Job: to join two coil ends on opposite sides of a servo motor's stator. Three of these lie in one plane, 120° apart. Heights are from the insulating floor they lie on.

- The two wires are bare copper, 1.4 mm thick. They stand upright at radius 51.8, 180° apart, and end 6.5 mm up.
- Other coil ends stand at the same radius every 30°. A tag runs from 30° to 46° past the first wire at that radius, and again every 120°.
- Another conductor, 2.4 mm wide, fills the arc at radius 42.6. Its arms reach out to the coil ends 90°, 210° and 330° past the first wire.
- The plastic walls round the link are 2.1 mm high. Two electrodes must reach the joint at least 1 mm above them.
- The floor ends at radius 58.7.
- 9.4 A continuous, 28 A for short peaks, at up to 155 °C.
- 60 000 a year.

Three half-turn links can't share one circle, and stacking them would cost height. So each runs 75° at radius 46.35, crosses over, and goes on for about 105° at radius 56.2. At 120° spacing neither the inner nor the outer runs overlap. The crossing passes midway between two coil ends, short of the other conductor's arm at 90° and well clear of the tag.

The strip is tinned copper, 2.4 × 0.8 mm. At 9.4 A that is 4.9 A/mm². The flat shape is stamped, and its ends are bent up in the same trade.

Each end rises beside its wire and becomes a hook between 3.6 and 6 mm high. That is 1.5 mm above the plastic walls, so the electrodes get in and the heat stays off them. The hook is stamped open, to drop over the wire, and is then closed through 285° and fused on.

The model, in FreeCAD:

```python
"""Long link."""

import math
import FreeCAD as App
import Part
from FreeCAD import Vector

TOOTH_W = 11
YOKE_Y = 52.5
COPPER_D = 1.4
FIRST_LAYER, FIRST_ROW = TOOTH_W / 2 + 1, YOKE_Y - 1.1
LINK_T = 0.8
LINK_W = 2.4
LINK_BEND = 0.8
INNER_LANE = 46.35
OUTER_LANE = 56.2
HOOK_R, HOOK_SWEEP = COPPER_D / 2, 285  # a fusing hook: closed on the bare copper
HOOK_Z, HOOK_NECK = (3.6, 6), 0.5  # it stands 1.5 clear over the deck's walls, where both electrodes reach it

Z_AXIS = Vector(0, 0, 1)


def polar(radius, angle):
    """A point on the XY plane, with the angle in degrees."""
    return Vector(radius * math.cos(math.radians(angle)), radius * math.sin(math.radians(angle)), 0)


COIL_START = (-FIRST_LAYER, FIRST_ROW)
START_R, START_ANGLE = math.hypot(*COIL_START), math.degrees(math.atan2(COIL_START[1], COIL_START[0]))
HOOK_FOOT = HOOK_R + LINK_T + LINK_BEND  # from the wire back to where the strip begins to rise
HOOK_SIDE = HOOK_NECK + LINK_W / 2  # from the wire across to the middle of the strip
LONG_ENDS = [App.Placement(polar(START_R, START_ANGLE + angle), App.Rotation(Z_AXIS, START_ANGLE + 2 * angle)) for angle in (0, 180)]


def on_lane(end, lane):
    """How far along an end's strip, and at which angle, its middle meets a lane."""
    reach = math.sqrt(lane**2 - HOOK_SIDE**2)
    along = -abs(reach - START_R)
    point = end.multVec(Vector(along, HOOK_SIDE, 0))
    return along, math.degrees(math.atan2(point.y, point.x))


def arc_strip(radius, begin, end, width):
    """A flat strip along an arc, with round ends."""
    end = begin + (end - begin) % 360
    middle = (begin + end) / 2
    half = width / 2
    inner, outer = radius - half, radius + half
    arcs = [
        Part.Arc(polar(outer, begin), polar(outer, middle), polar(outer, end)),
        Part.Arc(polar(outer, end), polar(radius, end) + polar(half, end + 90), polar(inner, end)),
        Part.Arc(polar(inner, end), polar(inner, middle), polar(inner, begin)),
        Part.Arc(polar(inner, begin), polar(radius, begin) + polar(half, begin - 90), polar(outer, begin)),
    ]
    return Part.Face(Part.Wire([arc.toShape() for arc in arcs])).extrude(Vector(0, 0, LINK_T))


def conductor(arcs, spokes, crossing):
    """A flat conductor of arcs (radius, from, to), spokes (end, lane) and a crossing (angle, from, to)."""
    pieces = [arc_strip(radius, begin, end, LINK_W + 0.02) for radius, begin, end in arcs]
    for end, lane in spokes:
        along = on_lane(end, lane)[0]
        spoke = Part.makeBox(-along - HOOK_FOOT, LINK_W, LINK_T, Vector(along, HOOK_NECK, 0))
        pieces.append(spoke.transformed(end.toMatrix()))
    for angle, begin, end in crossing:
        bar = Part.makeBox(end - begin, LINK_W, LINK_T, Vector(begin, -LINK_W / 2, 0))
        pieces.append(bar.rotated(Vector(0, 0, 0), Z_AXIS, angle))
    return pieces[0].multiFuse(pieces[1:]).removeSplitter()


def long_link():
    spokes, cross = list(zip(LONG_ENDS, (INNER_LANE, OUTER_LANE))), START_ANGLE + 75
    begin, end = (on_lane(*spoke)[1] for spoke in spokes)
    return conductor([(INNER_LANE, begin, cross), (OUTER_LANE, cross, end)], spokes, [(cross, INNER_LANE, OUTER_LANE)])


def link_end():
    """The strip's end, bent up beside a wire on the z axis: a hook closed on the wire."""
    face, back = -HOOK_R, -HOOK_R - LINK_T
    low, high = HOOK_Z
    rise = LINK_T + LINK_BEND

    def at(x, z):
        return Vector(x, HOOK_NECK, z)

    def bend(radius):
        return at(-HOOK_FOOT + radius * math.sqrt(0.5), rise - radius * math.sqrt(0.5))

    profile = [
        Part.Arc(at(-HOOK_FOOT, 0), bend(rise), at(face, rise)),
        Part.LineSegment(at(face, rise), at(face, high)),
        Part.LineSegment(at(face, high), at(back, high)),
        Part.LineSegment(at(back, high), at(back, rise)),
        Part.Arc(at(back, rise), bend(LINK_BEND), at(-HOOK_FOOT, LINK_T)),
        Part.LineSegment(at(-HOOK_FOOT, LINK_T), at(-HOOK_FOOT, 0)),
    ]
    strip = Part.Face(Part.Wire([edge.toShape() for edge in profile])).extrude(Vector(0, LINK_W, 0))
    neck = Part.makeBox(LINK_T, HOOK_NECK + LINK_W, high - low, Vector(back, 0, low))
    section = Part.makePolygon([Vector(face, 0, low), Vector(back, 0, low), Vector(back, 0, high), Vector(face, 0, high), Vector(face, 0, low)])
    hook = Part.Face(section).revolve(Vector(0, 0, 0), Z_AXIS, HOOK_SWEEP)
    return strip.multiFuse([neck, hook]).removeSplitter()


flat = long_link()
hook = link_end()

result = flat.multiFuse([hook.transformed(place.toMatrix()) for place in LONG_ENDS]).removeSplitter()
Part.show(result)
```
